A toothed belt drives the hollow reducer that tilts a robot's wrist. This part is the driven wheel on the reducer's input shaft.

- Datum: the shaft's end face. The shaft is 34 mm outside, with six M3 threads on a 27.5 mm circle.
- Belt: HTD, 3 mm pitch, 9 mm wide, its middle 3 mm beyond the datum. It runs one to one from a flanged 48-tooth motor pulley.
- A 20 mm sleeve passes through the shaft and stands beyond it. It must not be touched.
- A second belt drive begins 12 mm beyond the datum.
- The belt is endless and is pushed on sideways with the motor already in place.
- Speed up to 2,960 rpm; peak torque 0.9 N m, with the reducer's losses.
- Closed, dry belt case. 400 a year.

One to one with a 48-tooth driver means 48 teeth here, 45.1 mm over the tips. The belt's working pull is only 0.9 / 0.0229 = 39 N, so 6061 is strong enough and adds little inertia at 2,960 rpm. The blank is turned and the tooth grooves are milled.

The rim is 9.6 mm wide and centred on the belt. It has no flanges, because the belt must slide on from the side; the motor pulley's flanges keep it in line.

The rim reaches 1.8 mm back over the shaft, and this 34 mm recess centres the pulley. A 5 mm web takes the six M3 screws. Their heads sit in a 35 mm recess and end 8 mm beyond the datum, clear of the second drive. The 21.5 mm bore leaves 0.75 mm around the sleeve.

The model, in build123d:

```python
"""J5 pulley."""

import math
from dataclasses import dataclass
from build123d import *

BACK, FRONT, FAR, NEAR, UP, DOWN = (Vector(v) for v in ((1, 0, 0), (-1, 0, 0), (0, 1, 0), (0, -1, 0), (0, 0, 1), (0, 0, -1)))
DRAFT = 1.3  # degrees
LEAD_IN = 0.5  # chamfer of seats and spigots
CLEAR = {3: 3.4, 4: 4.5, 5: 5.5, 6: 6.6, 8: 9, 10: 11, 12: 13.5, 14: 15.5}


def facing(point, way):
    """The plane through point that looks along way."""
    way = Vector(way).normalized()
    across = FAR if abs(way.X) > 0.99 else (BACK - way * way.X).normalized()
    return Plane(Vector(point), x_dir=across, z_dir=way)


def seat(point, way, turn=0):
    """The place of a piece whose z axis stands on point along way."""
    return facing(point, way).location * Rot(0, 0, turn)


def polar(r, angle, about=(0, 0)):
    return about[0] + r * math.cos(math.radians(angle)), about[1] + r * math.sin(math.radians(angle))


def ring(point, way, pcd, angles, start=0):
    """Points of a bolt circle: so many, evenly spaced, or at the angles given."""
    angles = [start + 360 * k / angles for k in range(angles)] if isinstance(angles, int) else angles
    return [facing(point, way).from_local_coords(polar(pcd / 2, a)) for a in angles]


def lifted(axis, level, u, v):
    return Vector({"X": (level, u, v), "Y": (u, level, v), "Z": (u, v, level)}[axis])


def wrapped(circles, axis="Z", level=0, inset=0):
    """The outline of tangents and arcs that runs anticlockwise round circles (u, v, r); a negative r is a hollow."""
    circles = [(u, v, r - inset) for u, v, r in circles]
    pairs = list(zip(circles, circles[1:] + circles[:1]))
    normals = [math.degrees(math.atan2(b[1] - a[1], b[0] - a[0]) - math.acos((a[2] - b[2]) / math.dist(a[:2], b[:2]))) for a, b in pairs]
    edges = []
    for k, (a, b) in enumerate(pairs):
        sweep = (normals[k] - normals[k - 1]) % 360 - 360 * (a[2] < 0)
        edges.append(Edge.make_three_point_arc(*(lifted(axis, level, *polar(a[2], normals[k - 1] + sweep * f, a)) for f in (0, 0.5, 1))))
        edges.append(Edge.make_line(*(lifted(axis, level, *polar(c[2], normals[k], c)) for c in (a, b))))
    return Wire(edges)


def slab(circles, axis, start, end, parting=None, draft=DRAFT, edge=(0, 0)):
    """That outline drawn from start to end, leaning in by the draft on both sides of the parting; edge rounds its two ends."""
    levels = [start, parting, end] if parting is not None and start < parting < end else [start, end]
    lean = lambda level: 0 if parting is None else abs(level - parting) * math.tan(math.radians(draft))
    solid = Solid.make_loft([wrapped(circles, axis, level, lean(level)) for level in levels], ruled=True)
    for radius, k in zip(edge, (0, -1)):
        if radius:
            solid = solid.fillet(radius, solid.faces().sort_by(getattr(Axis, axis))[k].edges())
    return solid


def chamfered(profile):
    """The points of a profile of (r, z) or (r, z, chamfer)."""
    points = []
    for before, here, after in zip(profile[-1:] + profile[:-1], profile, profile[1:] + profile[:1]):
        for other in (before, after) if len(here) > 2 else (None,):
            f = here[2] / math.dist(here[:2], other[:2]) if other else 0
            points.append(tuple(here[k] + f * (other[k] - here[k]) if other else here[k] for k in (0, 1)))
    return points


def turned(profile, point=(0, 0, 0), way=UP):
    """That profile revolved about an axis through point along way."""
    section = Face(Wire.make_polygon([(r, 0, z) for r, z in chamfered(profile)]))
    return Solid.revolve(section, 360, Axis.Z).moved(seat(point, way))


@dataclass
class Cut:
    """A machined feature. The tool comes from way; at are its mouths; over is how far the metal may stand above them."""
    kind: str
    name: str
    way: Vector
    at: list
    d: float = 0
    depth: float = 0
    over: float = 0
    outline: object = None
    pitch: float = 0
    through: bool = False
    island: float = 0
    runout: float = 1  # of the drill past the reamer

    @property
    def drilled(self):
        """Diameter and full depth of the drilled hole."""
        if self.kind == "tap":
            return round((self.d - self.pitch) * 20 + 0.01) / 20, self.depth + (0 if self.through else 3 * self.pitch)
        if self.kind == "ream":
            return round(self.d - 0.2, 1), self.depth + (0 if self.through else self.runout)
        return self.d, self.depth

    def solids(self):
        if self.outline:
            return [Solid.extrude(Face(self.outline).translate(self.way * -self.depth), self.way * (self.depth + self.over))]
        r, (core, deep) = self.d / 2, self.drilled
        if self.kind in ("drill", "tap", "ream") and not self.through:
            floor = [(0, -deep - core / 2 * math.tan(math.radians(20))), (core / 2, -deep)]
            floor += [(core / 2, -self.depth)] * (deep > self.depth) + [(r, -self.depth)] * (self.kind != "drill")
        else:
            floor = [(0, -self.depth), (r, -self.depth)]
        mouth = [(r, -LEAD_IN), (r + LEAD_IN, 0), (0, 0)] if self.kind == "seat" else [(r, self.over), (0, self.over)]
        return [turned([(max(q, self.island / 2), z) for q, z in floor + mouth], p, self.way) for p in self.at]


def points(at):
    return [Vector(p) for p in at] if isinstance(at, list) else [Vector(at)]


def drill(name, way, at, d, depth, through=True, over=0):
    return Cut("drill", name, way, points(at), d, depth, over, through=through)


@dataclass(frozen=True)
class Belt:
    pitch: float
    teeth: int
    driven: int
    driver: int
    width: float
    groove: float
    depth: float
    under: float  # the pulley's rim lies so far under the pitch line

    def radius(self, teeth):
        return teeth * self.pitch / (2 * math.pi)

    @property
    def centres(self):
        step, c = self.radius(self.driven) - self.radius(self.driver), 100
        for _ in range(20):
            a = math.asin(step / c)
            c = ((self.teeth - (self.driven + self.driver) / 2) * self.pitch / 2 - a * step) / math.cos(a)
        return c


J5_BELT = Belt(3, 256, 48, 48, 9, 2, 1.3, 0.38)
J6_BELT = Belt(3, 285, 64, 16, 9, 2, 1.3, 0.38)


def grooves(belt, teeth, z0, z1):
    """The round-bottomed grooves of a toothed pulley."""
    rim = belt.radius(teeth) - belt.under
    groove = slab([(rim - belt.depth + belt.groove / 2, 0, belt.groove / 2), (rim + 2, 0, belt.groove / 2)], "Z", z0, z1)
    return [groove.rotate(Axis.Z, 360 * k / teeth) for k in range(teeth)]


J5_INPUT_D = 34
J5_INPUT_PCD = 27.5
J5_RIM, J6_RIM = (b.radius(b.driven) - b.under for b in (J5_BELT, J6_BELT))
J5_TEETH = (-1.8, 7.8)
J5_PULLEY = [(J5_INPUT_D / 2, J5_TEETH[0], 0.3), (J5_RIM, J5_TEETH[0]), (J5_RIM, J5_TEETH[1]), (17.5, J5_TEETH[1]), (17.5, 5), (10.75, 5), (10.75, 0), (J5_INPUT_D / 2, 0)]
J5_PULLEY_CUTS = [drill("screw holes", UP, ring((0, 0, 5), UP, J5_INPUT_PCD, 6), CLEAR[3], 5)]
profile = J5_PULLEY
cuts = J5_PULLEY_CUTS
less = grooves(J5_BELT, J5_BELT.driven, *J5_TEETH)

with BuildPart() as piece:
    add(turned(profile))
    for solids in [*(cut.solids() for cut in cuts), *([less] if less else [])]:
        add(solids, mode=Mode.SUBTRACT)

result = piece.part
```
